One pin holds a small ball-bearing castor together and is its swivel axis. Heights start at the underside of the retainer, the lowest part of the stack.

- Retainer: 1 mm steel, 6.1 mm hole, resting on the pin.
- Fork: turns freely about the pin, 6.2 mm hole.
- Fixed plate: 1 mm steel with a 4.6 mm hole, in a dish. Its underside must stand at 3.64 mm, which leaves the balls 0.25 mm of end play. Closing the joint must not use up that play.
- The deck lies flat over the dish at 6.74 mm.
- A roller swings below; 2.5 mm is free under the retainer near the axis.
- Load: about 1 N of pull in use.
- The castor is never reopened. 50,000 a year.

The end play has to survive assembly, so the pin sets it and the riveting force does not. A shoulder between the 6 mm shank and a 4.5 mm tail stands 3.64 mm above the head. The plate seats on that shoulder, and only the plate is clamped when the tail is riveted over.

The upset tail is 6.6 mm across and 1 mm high. It ends at 5.64 mm, inside the dish and 1.1 mm under the deck, so the castor still bolts down flat.

Below, a low oval head of 8 x 1.5 mm supports the retainer and stays out of the roller's way.

Head, shank and shoulder suit cold heading, which wastes little metal. C10C is soft enough to be riveted cold. Zinc plating protects it.

The part in FreeCAD (millimetres):

```python
"""King pin. The shoulder sets the swivel's play; the tail is riveted over in the plate's dish.

The pin's own z = 0 is the retainer's underside. BALL_Z, DISH_MID, CROWN_TOP, LOWER_BALL_Z and RETAINER_TOP count from the deck's underside.
"""

import FreeCAD as App
import Part
from FreeCAD import Vector
import math

CASTOR_T = 1
BALL_D = 3
RACE_R = 9.3
BALL_Z = -2.7
LOWER_BALL_D = 2
LOWER_RACE_R = 6.8
RACE_BEND = 2.1
DISH_MID = -2.6
CROWN_TOP = BALL_Z - BALL_D / 2 - 0.02
CROWN_STEP = 2 * RACE_BEND - math.sqrt(4 * RACE_BEND ** 2 - (RACE_R - LOWER_RACE_R) ** 2)  # two opposite bends, a raceway for each row
RETAINER_FLANK = 2.2
RETAINER_SAG = 1.2
SWIVEL_PLAY = 0.25  # end play, so that riveting never clamps the balls between the pressed races
LOWER_BALL_Z = CROWN_TOP + CROWN_STEP - CASTOR_T - SWIVEL_PLAY - LOWER_BALL_D / 2
RETAINER_TOP = LOWER_BALL_Z - LOWER_BALL_D / 2 + RETAINER_SAG - RACE_BEND * (math.hypot(1, RETAINER_SAG / RETAINER_FLANK) - 1)
KING_HEAD_D, KING_HEAD_H, KING_D, KING_TAIL_D, KING_SET_D, KING_SET_H = 8, 1.5, 6, 4.5, 6.6, 1


def turned(profile):
    """A solid of revolution from its half section, as (radius, z) corners."""
    points = [Vector(r, 0, z) for r, z in profile]
    face = Part.Face(Part.makePolygon(points + points[:1]))
    return face.revolve(Vector(0, 0, 0), Vector(0, 0, 1), 360)


def rivet_head(diameter, height):
    """Half section of a low oval head under z = 0, from the axis outward."""
    return [(0, -height), (0.3 * diameter, -height), (0.44 * diameter, -0.75 * height), (diameter / 2, -0.35 * height), (diameter / 2, 0)]


KING_SHOULDER = DISH_MID - CASTOR_T / 2 - (RETAINER_TOP - CASTOR_T)
KING_GRIP = KING_SHOULDER + CASTOR_T
KING_BODY = rivet_head(KING_HEAD_D, KING_HEAD_H) + [(KING_D / 2, 0), (KING_D / 2, KING_SHOULDER), (KING_TAIL_D / 2, KING_SHOULDER)]

top = KING_GRIP + KING_SET_H

result = turned(KING_BODY + [(KING_TAIL_D / 2, KING_GRIP), (KING_SET_D / 2, KING_GRIP), (KING_SET_D / 2, top - 0.5), (KING_SET_D / 2 - 0.8, top), (0, top)])
Part.show(result)
```
